One housing per robot, 1,000 a year, carries the forearm and four motors. Datum: elbow axis at the forearm's centre plane; x forward, y left, z up, in mm.

- Elbow reducer: 180 pilot, twelve M10 on 201, seated at y -116. Its motor: 110 pilot, four M8 on 145, at y -45.
- Three wrist motors facing forward at x 108: 70 pilots, four M5 on 90, at (y, z) 159.6, 236.6; 6.3, 234.7; 35.3, 126.5. Each needs 0.2 of shift to set its gears.
- Gear case at x 187: nine M8, two 8 mm dowels. A 40 mm bearing at 98.5, 201.4 must line up with its partner there.
- Harness plate, 174 by 74, front left at x 137.
- Rubber stops on the lower arm, 124 below the axis, catch it at 77 degrees down and 182 up.

A stop puts 2,390 N m on the gear-case joint. Gears run in oil up to 70 °C. Motors must come out on site; mass here costs payload.

Mass at the elbow loads the shoulder, so the housing is A356 aluminium with 9 mm walls, sand-cast round a core of several parts and milled from five directions.

To get the motors out I cut the shell on a slanted upright plane facing left and rear. One large opening then serves all four, and a cover closes it with ten M6 screws.

The wrist motors bolt to a wall between x 108 and 125. Their pilot bores are 70.4 mm, so each motor can move 0.2 mm every way before it is tightened. In front of the wall lies the gears' oil room.

The bearing seat and both dowel holes are bored from the joint face in one set-up, which keeps the bearing in line with its partner. The seat is 39.97 mm, so it still grips when warm aluminium has grown. The dowels stand 300 mm apart.

The stop load pulls 2,390 / 0.24 = 10 kN on the joint's upper M8 screws together. A boss round the reducer carries the stop lug.

The part in CadQuery (millimetres):

```python
"""Elbow housing."""

import math
import cadquery as cq

ACROSS = {"X": ((0, 1, 0), (0, 0, 1), (1, 0, 0)), "Y": ((1, 0, 0), (0, 0, 1), (0, 1, 0)), "Z": ((1, 0, 0), (0, 1, 0), (0, 0, 1))}


def place(way, level, at=(0, 0), turn=0):
    """A plane whose z points that way, and whose x is turned from the first axis across toward the second."""
    u, v, w = map(cq.Vector, ACROSS[way[1]])
    a, b = polar(1, turn)
    return cq.Plane(u * at[0] + v * at[1] + w * level, u * a + v * b, w if way[0] == "+" else w * -1)


def polar(radius, angle, centre=(0, 0)):
    return centre[0] + radius * math.cos(math.radians(angle)), centre[1] + radius * math.sin(math.radians(angle))


def ring(d, count, start=0, centre=(0, 0)):
    return tuple(polar(d / 2, start + 360 * k / count, centre) for k in range(count))


def grid(us, vs):
    return tuple((u, v) for u in us for v in vs)


def oblong(u0, u1, v0, v1, r=0):
    return [(u0, v0, r), (u1, v0, r), (u1, v1, r), (u0, v1, r)]


def centred(width, height, r=0, at=(0, 0)):
    return oblong(at[0] - width / 2, at[0] + width / 2, at[1] - height / 2, at[1] + height / 2, r)


def swung(points, angle, centre=(0, 0)):
    return [(*polar(p[1], angle + 90, polar(p[0], angle, centre)), *p[2:]) for p in points]


class Holes:
    """Like holes from one face. kind: drill, ream, tap, flat (a counterbore) or seat (a bored fit with a lead-in)."""

    def __init__(self, way, level, at, d, depth, kind="drill", pitch=0, frame=cq.Location()):
        self.way, self.level, self.at = way, level, at
        self.d, self.depth, self.kind = d, depth, kind
        self.pitch, self.frame = pitch, frame

    def places(self):
        return [self.frame * cq.Location(place(self.way, self.level, p)) for p in self.at]


class Gear:
    def __init__(self, module, teeth):
        self.module, self.teeth = module, teeth

    @property
    def radius(self):
        return self.module * self.teeth / 2


class Motor:
    def __init__(self, pilot, pcd):
        self.pilot, self.pcd = pilot, pcd


class Reducer:
    def __init__(self, body, case_holes):
        self.body, self.case_holes = body, case_holes


class Bearing:
    def __init__(self, d):
        self.d = d

    @property
    def seat(self):
        return self.d - RING_PRESS

    @property
    def warm_seat(self):
        """In aluminium: it still grips at 70 C. The bearing has C3 clearance."""
        return round(self.seat - 0.00045 * self.d, 2)


RANGE_3 = (-180, 75)
FOREARM_RISE = 175
CENTRE = ((0, 0),)
AXIS_4 = (0, FOREARM_RISE)
STOCK = 3  # on the machined faces of castings
LEAD = 0.5  # lead-in chamfer
RING_PRESS = 0.01  # of bearing rings
MOTOR_SHIFT = 0.2  # each way: motors 4 to 6 are pushed into mesh until 0.01 of play is left, and then screwed tight
OVERTRAVEL = 2  # degrees from the end of a range to its damper
PITCH = {3: 0.5, 4: 0.7, 5: 0.8, 6: 1, 8: 1.25, 10: 1.5, 12: 1.75, 16: 2}
MEDIUM_MOTOR = Motor(110, 145)
SMALL_MOTOR = Motor(70, 90)
REDUCER_3 = Reducer(180, ring(201, 12, 15))
BEARING_NJ203 = Bearing(40)
DOWEL = 8
DOWEL_DEPTH = 10
PINION_4 = Gear(1, 16)
LAY_WHEEL = Gear(1, 125)
LAY_PINION = Gear(2, 14)
FOREARM_GEAR = Gear(2, 88)
MOTOR_GEAR = Gear(1.5, 41)
TUBE_GEAR = Gear(1.5, 39)
ROD_GEAR = Gear(1.5, 39)
MARK = (4, 5, "ream")
ELBOW_MARK = Holes("-X", -111.5, ((-108, 0),), *MARK)
DAMPER_3_FACE = 77 + 23
ENDS_3 = (RANGE_3[0] - OVERTRAVEL, RANGE_3[1] + OVERTRAVEL)
ELBOW_LUG = [*swung([(96, DAMPER_3_FACE), (146, DAMPER_3_FACE, 4), (146, 112, 4)], ENDS_3[1] - 90), *swung([(146, -112, 4), (146, -DAMPER_3_FACE, 4), (96, -DAMPER_3_FACE)], ENDS_3[0] - 90)]
SEAM_ANGLE, SEAM_OFFSET = 140, 75
SEAM = cq.Location((0, 0, 0), (0, 0, 1), SEAM_ANGLE)  # across X of this frame, y runs toward the right rear
SEAM_FACING = (*polar(1, SEAM_ANGLE), 0)
HOOD = [((230, 0, 0), (1, 0, 0)), ((0, 236, 0), (0, 1, 0)), ((187, -85, 0), (-0.05, -1, 0)), ((-57, 48, 333), (0.027, -0.022, 1)), ((-57, 48, 333), (-0.027, 0.022, 1)),
        ((100, 236, 303), (-0.01, 1, 1)), ((187, -85, 275), (-0.02, -1, 1)), ((-184, -19, 215), (-0.92, 0.08, 0.36)), ((-186, -19, 200), (-1, 0.07, 0)),
        ((-118, 100, 322), (-0.6, 0.05, 0.8)), ((-146, 236, 150), (-0.7, 0.7, 0)), ((-138, 236, 212), (-0.66, 0.7, 0.3)), ((-180, 0, 118), (-0.3, 0, -1))]
BELLY = [((125, 0, 0), (1, 0, 0)), ((0, 272, 0), (0, 1, 0)), ((0, -66, 0), (0, -1, 0)), ((0, 0, 190), (0, 0, 1)), ((125, 214, 0), (0.7, 0.7, 0)),
         ((100, 238, 0), (0.49, 0.87, 0)), ((103, 238, 155), (-0.11, 0.6, 0.8)), ((-166, 0, 110), (-0.97, 0.06, -0.22)), ((-162, 0, 110), (-1, 0.07, 0.1)),
         ((-112, 272, 30), (-0.74, 0.66, -0.16)), ((-57, 48, -104), (0.027, -0.022, -1)), ((-57, 48, -104), (-0.08, 0.07, -1)),
         ((-128, 0, -62), (-0.72, 0.08, -0.7)), ((0, 272, -48), (-0.1, 0.75, -0.66)), ((125, 0, -80), (0.7, 0, -0.7))]
ELBOW_ROUND = 14
ELBOW_WALL = 9
SEAM_OPENING = [(110, 262, 9), (72, 310, 9), (-196, 310, 9), (-217, 285, 9), (-217, -55, 9), (-196, -79, 9), (28, -79, 9), (84, -28, 9), (110, 110, 9)]
FRONT_WALL = 125
MOTOR_WALL = 108
GEAR_JOINT = 187
MOTOR_3_FACE, BOSS_3_FACE = -45, -116
GEAR_OUTLINE = [(136, 104), (136, 270), (-88, 270), (-106, 252, 14), (-106, 118, 14), (-52, 58, 14), (36, 58, 14)]
GEAR_ROOM = [(210, 172, 12), (210, 270, 12), (180, 299, 12), (-8, 299, 12), (-95, 214, 40), (-95, 135, 40), (-40, 81, 40), (36, 81, 40), (90, 118, 20)]
LAY_AT = polar(FOREARM_GEAR.radius + LAY_PINION.radius, 15, AXIS_4)  # lay shaft and wrist motors
MOTOR_4_AT = polar(LAY_WHEEL.radius + PINION_4.radius, 30, LAY_AT)
MOTOR_5_AT = polar(MOTOR_GEAR.radius + TUBE_GEAR.radius, 84, AXIS_4)
MOTOR_6_AT = polar(MOTOR_GEAR.radius + ROD_GEAR.radius, -54, AXIS_4)
WRIST_MOTORS = (MOTOR_4_AT, MOTOR_5_AT, MOTOR_6_AT)
ENTRY_FACE, ENTRY_PLATE, ENTRY_WINDOW = 137, oblong(2, 176, -58, 16, 6), oblong(18, 160, -42, 0, 8)
ENTRY_HOLES = Holes("+X", ENTRY_FACE, grid([10, 89, 168], [-50, 8]), 5, 10, "tap")
COVER_HOLES = Holes("+X", SEAM_OFFSET, ((-133, 320), (-21, 320), (-227, 288), (-227, 180), (-227, 84), (-227, -52), (-80, -90), (112, 55), (124, 160), (122, 266)),
                    6, 13, "tap", frame=SEAM)
GEAR_CASE_HOLES = Holes("+X", GEAR_JOINT, ((-30, 308), (50, 312), (125, 312), (222, 290), (223, 160), (132, 116), (42, 73), (-68, 91), (-88, 248)), 8, 16, "tap")
GEAR_CASE_DOWELS = ((170, 313), (-5, 69))
SIDE_PLUGS = Holes("+Y", 235, grid([140], [200, 262]), 10, 30, "tap", 1)  # with the forearm level, the oil of axis 4 reaches the upper one
BOSS_PLUGS = [Holes(way, side * 110, ((-80, 0),), 10, 13, "tap", 1) for way, side in (("+X", 1), ("-X", -1))]
FRONT_PLUG_SEAT = Holes("+X", BOSS_PLUGS[0].level + STOCK, BOSS_PLUGS[0].at, 18, STOCK, "flat")
REAR_PLUG_SEAT = centred(FRONT_PLUG_SEAT.d, 60, 0, BOSS_PLUGS[1].at[0])
CASE_3_HOLES = Holes("-Y", BOSS_3_FACE, REDUCER_3.case_holes, 10, 23, "tap")
MOTOR_3_HOLES = Holes("+Y", MOTOR_3_FACE, ring(MEDIUM_MOTOR.pcd, 4, 45), 8, 18, "tap")
WRIST_MOTOR_HOLES = Holes("-X", MOTOR_WALL, tuple(p for at in WRIST_MOTORS for p in ring(SMALL_MOTOR.pcd, 4, 45, at)), 5, 10, "tap")
LAY_REAR = 114
ELBOW_CUTS = [Holes("+X", FRONT_WALL, WRIST_MOTORS, SMALL_MOTOR.pilot + 2 * MOTOR_SHIFT, 21, "seat"), Holes("+X", FRONT_WALL, (LAY_AT,), BEARING_NJ203.warm_seat, FRONT_WALL - LAY_REAR, "seat"),
              Holes("+X", LAY_REAR, (LAY_AT,), 32, 1, "flat"), GEAR_CASE_HOLES, Holes("+X", GEAR_JOINT, GEAR_CASE_DOWELS, DOWEL, DOWEL_DEPTH, "ream"),
              Holes("-Y", BOSS_3_FACE, CENTRE, REDUCER_3.body, 20, "seat"), Holes("-Y", -71, CENTRE, MEDIUM_MOTOR.pilot, 30, "seat"), CASE_3_HOLES,
              COVER_HOLES, Holes("+Y", 237, SIDE_PLUGS.at, 18, 2, "flat"), SIDE_PLUGS]
ELBOW_BACK_FACES = [Holes("-X", MOTOR_WALL - 8, WRIST_MOTORS, 106, 8, "flat"), Holes("+Y", MOTOR_3_FACE + 8, CENTRE, 172, 8, "flat")]
ELBOW_TAPS = Holes("-Y", -81, grid([-100, 30], [225, 265]), 8, 12, "tap")  # for the user's equipment
ELBOW_DRILLED = [*BOSS_PLUGS, ELBOW_TAPS, MOTOR_3_HOLES, WRIST_MOTOR_HOLES, ENTRY_HOLES, ELBOW_MARK]


def outline(plane, points):
    """A closed wire with these corners; a third number rounds the corner."""
    corners, ends = [cq.Vector(p[0], p[1], 0) for p in points], []
    for k, (p, corner) in enumerate(zip(points, corners)):
        if len(p) < 3 or not p[2]:
            ends.append([corner])
            continue
        a, b = (corners[k - 1] - corner).normalized(), (corners[(k + 1) % len(corners)] - corner).normalized()
        half = a.getAngle(b) / 2
        ends.append([corner + a * (p[2] / math.tan(half)), corner + (a + b).normalized() * (p[2] / math.sin(half) - p[2]), corner + b * (p[2] / math.tan(half))])
    path = cq.Workplane(plane).moveTo(ends[-1][-1].x, ends[-1][-1].y)
    for end in ends:
        path = path.lineTo(end[0].x, end[0].y)
        if len(end) == 3:
            path = path.threePointArc((end[1].x, end[1].y), (end[2].x, end[2].y))
    return path.close()


def sketch(points, axis, level):
    return outline(place("-Y" if axis == "Y" else "+" + axis, level), points)


def prism(points, axis, start, end):
    return sketch(points, axis, start).extrude(start - end if axis == "Y" else end - start)


def turned(profile, axis="Z", at=(0, 0)):
    where = place("+" + axis, 0, at, 200)
    return outline(cq.Plane(where.origin, where.xDir, where.yDir * -1), profile).revolve(360, (0, 0, 0), (0, 1, 0))


def pin(d, start, end):
    """The profile of a pin."""
    return oblong(0, d / 2, start, end)


def tap_drill(holes):
    """Diameter and depth of the drill that goes before a tap or a reamer."""
    if holes.kind == "ream":
        return round(holes.d) - (0.1 if holes.d < 5 else 0.2 if holes.d < 13 else 0.5), holes.depth + 1
    pitch = holes.pitch or PITCH[holes.d]
    return round(holes.d - pitch + 0.01, 1), holes.depth + 3 * pitch


def bore(body, *patterns):
    tools = []
    for holes in patterns:
        r, depth = holes.d / 2, holes.depth
        side = [(r + LEAD, 0), (r, -LEAD), (r, -depth)] if holes.kind == "seat" else [(r, 0), (r, -depth)]
        if holes.kind in ("tap", "ream"):
            d, depth = tap_drill(holes)
            side += [(d / 2, -holes.depth), (d / 2, -depth)]
        point = 0 if holes.kind in ("flat", "seat") else 0.6 * side[-1][0]
        tool = turned([(0, 0), *side, (0, -depth - point)]).val()
        tools += [tool.moved(at) for at in holes.places()]
    return body.newObject([body.val().cut(*tools).clean()])


def trimmed(body, facing, level, point=(0, 0, 0)):
    """The body without what lies beyond a plane, so far from the point the way that it faces."""
    return body.cut(cq.Workplane(cq.Plane(point, normal=facing)).workplane(offset=level).rect(4000, 4000).extrude(2000))


def faceted(facets, wall=0):
    """The body inside these facets, with all edges rounded; with a wall, the room in it."""
    body = cq.Workplane("XY").box(1000, 1000, 1000)
    for point, facing in facets:
        body = trimmed(body, facing, -ELBOW_ROUND, point)
    shells = body.solids().val().shell([], ELBOW_ROUND - wall).Shells()
    return cq.Workplane(obj=cq.Solid.makeSolid(max(shells, key=lambda s: s.Area())))


def elbow_skin(wall=0):
    return faceted(HOOD, wall).union(faceted(BELLY, wall))


def seam_rim(start, end):
    """What lies round the opening between housing and cover."""
    rim = prism(centred(900, 900), "X", start, end).cut(prism(SEAM_OPENING, "X", start, end))
    return rim.rotate((0, 0, 0), (0, 0, 1), SEAM_ANGLE)


def elbow_housing_casting():
    room = (
        trimmed(elbow_skin(ELBOW_WALL), (1, 0, 0), MOTOR_WALL - STOCK)
        .cut(seam_rim(SEAM_OFFSET - 20, SEAM_OFFSET + 9))
        .cut(turned(pin(176, -90, MOTOR_3_FACE + STOCK), "Y"))
        .cut(turned(pin(216, -90, -60), "Y"))
    )
    housing = (
        trimmed(elbow_skin(), SEAM_FACING, SEAM_OFFSET + STOCK)
        .cut(prism([(286, 173), (36, 58), (-120, 58), (-120, 0), (286, 0)], "X", FRONT_WALL, 240))
        .union(prism(GEAR_OUTLINE, "X", 116, 200))
    )
    housing = (
        trimmed(housing, (1, 0, 0), GEAR_JOINT + STOCK)
        .union(turned([(0, BOSS_3_FACE - STOCK), (111, BOSS_3_FACE - STOCK), (113, -58, 6), (96, -46), (0, -46)], "Y"))
        .union(prism(ELBOW_LUG, "Y", -130, -40))
        .union(prism(swung(oblong(104, 170, -22, 22, 6), sum(ENDS_3) / 2 + 90), "Y", -104, -40))  # ties the lug to the boss
        .union(prism(ENTRY_PLATE, "X", 115, ENTRY_FACE + STOCK))
        .cut(room)
    )
    # rib under the gears
    by = 7 * math.tan(math.radians(30))
    foot = sketch(oblong(100, 192, 82, 102, 9), "X", FRONT_WALL - 1)
    top = sketch(oblong(100 + by, 192 - by, 82 + by, 102 - by, 9 - by), "X", FRONT_WALL + 6)
    housing = housing.union(cq.Workplane(obj=cq.Solid.makeLoft([foot.val(), top.val()], True)))
    for at in ELBOW_TAPS.at:
        start, end = ELBOW_TAPS.level, ELBOW_TAPS.level + 24
        housing = housing.union(turned([(0, start), (9, start), (11, start + 2), (11, end - 2), (9, end), (0, end)], "Y", at))
    housing = (
        housing.cut(prism(GEAR_ROOM, "X", FRONT_WALL, 200))
        .cut(turned([(0, -130), (87, -130), (87, -98), (92, -97), (92, -71), (52, -71), (52, -30), (0, -30)], "Y"))  # room of reducer 3
        .cut(prism(centred(200, 18, 4), "Y", -90, -71))  # oil ways behind both plugs
    )
    housing = bore(housing, Holes("+X", FRONT_WALL, WRIST_MOTORS, SMALL_MOTOR.pilot - 2 * STOCK, 25, "flat"))
    return housing.cut(prism(ENTRY_WINDOW, "X", 95, 150))


housing = trimmed(elbow_housing_casting(), SEAM_FACING, SEAM_OFFSET)
housing = (
    trimmed(housing, (1, 0, 0), GEAR_JOINT)
    .cut(prism(oblong(0, 178, -60, 18, 8), "X", ENTRY_FACE, ENTRY_FACE + STOCK))
    .cut(turned(pin(230, BOSS_3_FACE - STOCK, BOSS_3_FACE), "Y"))
    .cut(prism(REAR_PLUG_SEAT, "X", BOSS_PLUGS[1].level - 2 * STOCK, BOSS_PLUGS[1].level))
)
housing = bore(housing, *ELBOW_CUTS, *ELBOW_BACK_FACES, FRONT_PLUG_SEAT, *ELBOW_DRILLED)

result = housing
```
